This part makes the flash and vibration of a trolling rig. Towed at 0.3 to 1 m/s in fresh water, it must swing out and circle the leader. Anglers want it 50 to 65 mm long, and bright.

It hangs on a U-shaped bow of flat strip, 1.1 mm wide and 0.35 mm thick. The bow is 4 mm wide inside, and about 2 mm is open between its inner edge and the leader. The blade's rim has to swivel in that space. A hook's eye lies 71 mm behind the bow's rear end, and the blade must stay 10 mm clear of it even when folded straight back.

Weight is limited to 5 g. Weed or a striking fish can pull it lengthwise against the bow with 10 N. We make 50,000 a year on small presses, and cost matters more than long life.

Steel strip is the cheap choice for a pressed blade, with nickel over it for brightness and against rust. At 0.46 mm thick it weighs about 3.3 g.

The outline is two 47 mm arcs, 57.7 mm long and 22 mm wide. Folded back, it reaches 55.8 mm behind the bow's rear end, 15 mm short of the hook's eye. The face is cupped to radii of 160 mm along and 28 mm across, so that water drives it sideways. The cup also stiffens the thin sheet.

The 3.4 mm hole is loose on the 1.1 mm strip, so the blade can turn its face to the flow. The nose is rounded to 3.3 mm, which leaves a 0.77 mm web. With the tail's 1 mm radius the web would be 2.3 mm and jam in the 2 mm opening. At 10 N the web, taken as a beam fixed at both ends, sees about 90 MPa. The blade is blanked, cupped, trimmed, pierced, tumbled and then plated, so the cut edges are covered.

The model, in build123d:

```python
"""Blade."""

from build123d import *

BLADE_W, BLADE_SIDE_R, BLADE_NOSE_R, BLADE_TAIL_R = 22, 47, 3.3, 1
BLADE_HOLE, BLADE_HOLE_AT = 3.4, 25.6  # from the widest place toward the nose
BLADE_T, CROWN_ALONG_R, CROWN_ACROSS_R = 0.46, 160, 28  # stock and radii of the cup


def blade_outline():
    with BuildSketch() as outline:
        for side, mode in ((1, Mode.ADD), (-1, Mode.INTERSECT)):
            with Locations((side * (BLADE_SIDE_R - BLADE_W / 2), 0)):
                Circle(BLADE_SIDE_R, mode=mode)
        fillet(outline.vertices().sort_by(Axis.Y)[-1], BLADE_NOSE_R)
        fillet(outline.vertices().sort_by(Axis.Y)[0], BLADE_TAIL_R)
    return outline.sketch


def crown(depth):
    """All that lies more than depth under the blade's convex face, whose top is the origin."""
    axis = Axis((0, 0, -CROWN_ALONG_R), (1, 0, 0))
    with BuildPart() as form:
        with BuildSketch(Plane.XZ):
            with Locations((0, -CROWN_ACROSS_R)):
                Circle(CROWN_ACROSS_R - depth)
        revolve(axis=axis, revolution_arc=40)
    return form.part.rotate(axis, -20)


with BuildPart() as blade:
    with BuildSketch():
        add(blade_outline())
        with Locations((0, BLADE_HOLE_AT)):
            Circle(BLADE_HOLE / 2, mode=Mode.SUBTRACT)
    extrude(amount=BLADE_W / 2, both=True)
    add(crown(0), mode=Mode.INTERSECT)
    add(crown(BLADE_T), mode=Mode.SUBTRACT)

result = blade.part
```
